- Needed: 600 a year, two per truck, one for each side.
- Job: hangs the side of a wraparound bumper on the truck. The whole bumper weighs about 8 kg and is held by six screws.
- Datum: the rear screw; x forward, z up.
- Behind it, in one plane: the platform's 6 mm wall with an M6 thread at x = 0, and the body's 10 mm plate with one at x = 302, both at z = 0. Shim rings 1 mm thick go between.
- Below it: the bumper's flat carrier plate, top face at z = -16, which ends at x = 340.
- The bumper comes off for service with a hex key from outside.
- Load: the bumper's weight, and touches at 0.1 m/s.

The strap must join the carrier plate to two screws in different parts of the truck. A straight bar standing on the plate does it: 384 × 28 × 10 mm in S235, laser-cut and welded along its foot.

The 10 mm thickness gives a broad foot to weld and suits an M6 × 16 screw: 1 mm of shim, 10 of strap and 5 in the platform's 6 mm wall, so the tip does not come through.

The screw holes lie 16 mm above the foot, which keeps a button head clear of the weld. Above them 8.7 mm of steel remain. At 6.6 mm they allow for small differences between platform and body.

The front end stops with the carrier plate at x = 340. The rear end runs 44 mm past its screw, which lengthens the weld. The bar is symmetrical through its thickness, so the same piece fits both sides.

The part in CadQuery (millimetres):

```python
"""Side strap, drawn lying flat: the rear screw is at x = -796, y is the brief's z, and z = 0 is the middle of the thickness."""

import cadquery as cq

BUMPER_Z = 133
BUMPER_END = -456
FLANGE_T = 6
STRAP_T = 10
STRAP_H = 28
STRAP_SCREW_Z = 155
SIDE_STRAP = (-840, BUMPER_END)
SIDE_STRAP_SCREWS = (-796, -494)


def strap(length, spots):
    x0, x1 = length
    y0 = BUMPER_Z + FLANGE_T - STRAP_SCREW_Z
    return (
        cq.Workplane("XY")
        .moveTo((x0 + x1) / 2, y0 + STRAP_H / 2)
        .rect(x1 - x0, STRAP_H)
        .pushPoints([(u, 0) for u in spots])
        .circle(6.6 / 2)
        .extrude(STRAP_T / 2, both=True)
    )


def make_side_strap():
    return strap(SIDE_STRAP, SIDE_STRAP_SCREWS)


result = make_side_strap()
```
